A shaft coupling turns inside a square block below a conveyor. The block has a window on two opposite faces, through which the coupling's clamp screws are tightened. Each window needs a cover that keeps fingers and tools out while the machine runs.

- Datum: the middle of the window, on the block's face.
- Window 48 mm wide and 63 mm high, corner radius 7 mm. The coupling turns 17 mm behind the face.
- M4 threads, 8 mm deep, 37.5 mm above and below the datum.
- A flange juts out over the block's face 42.5 mm above the datum. The face is 80 mm wide and ends 46.5 mm below the datum.
- Screw heads on washers hang from that flange, 3 mm or more in front of the face.
- It comes off for service, with the rest in place.
- Dry hall, 120 a year.

A flat plate is enough, because the coupling stays well behind the block's face. I laser cut it from 2 mm S235 and zinc plate it. Two millimetres leaves 1 mm to the washers that hang in front, and is stiff across a 48 mm window.

It is 58 mm wide, 5 mm over the window on each side. The height of 85 mm follows from the screws: their holes, 75 mm apart, are centred 5 mm from the plate's ends. The upper edge then comes right up to the flange. The 4.5 mm holes let the plate drop by 0.25 mm if it touches.

The corners have a 4 mm radius for the hands that take it off. Above and below the window it overlaps by 11 mm, so no straight way in is left.

The part in CadQuery (millimetres):

```python
"""Coupling guard."""

import cadquery as cq

CLEARANCE = {4: 4.5, 5: 5.5, 6: 6.6, 8: 9}
GUARD_W = 58
GUARD_H = 85
GUARD_T = 2
GUARD_SCREW_SPAN = 75
SHEET_CORNER_R = 4
BOTH = (-1, 1)
GUARD_HOLES = [(0, s * GUARD_SCREW_SPAN / 2) for s in BOTH]

result = (
    cq.Workplane("XY")
    .rect(GUARD_W, GUARD_H)
    .extrude(GUARD_T)
    .edges("|Z")
    .fillet(SHEET_CORNER_R)
    .faces(">Z")
    .workplane(origin=(0, 0, GUARD_T))
    .pushPoints(GUARD_HOLES)
    .hole(CLEARANCE[4])
)
```
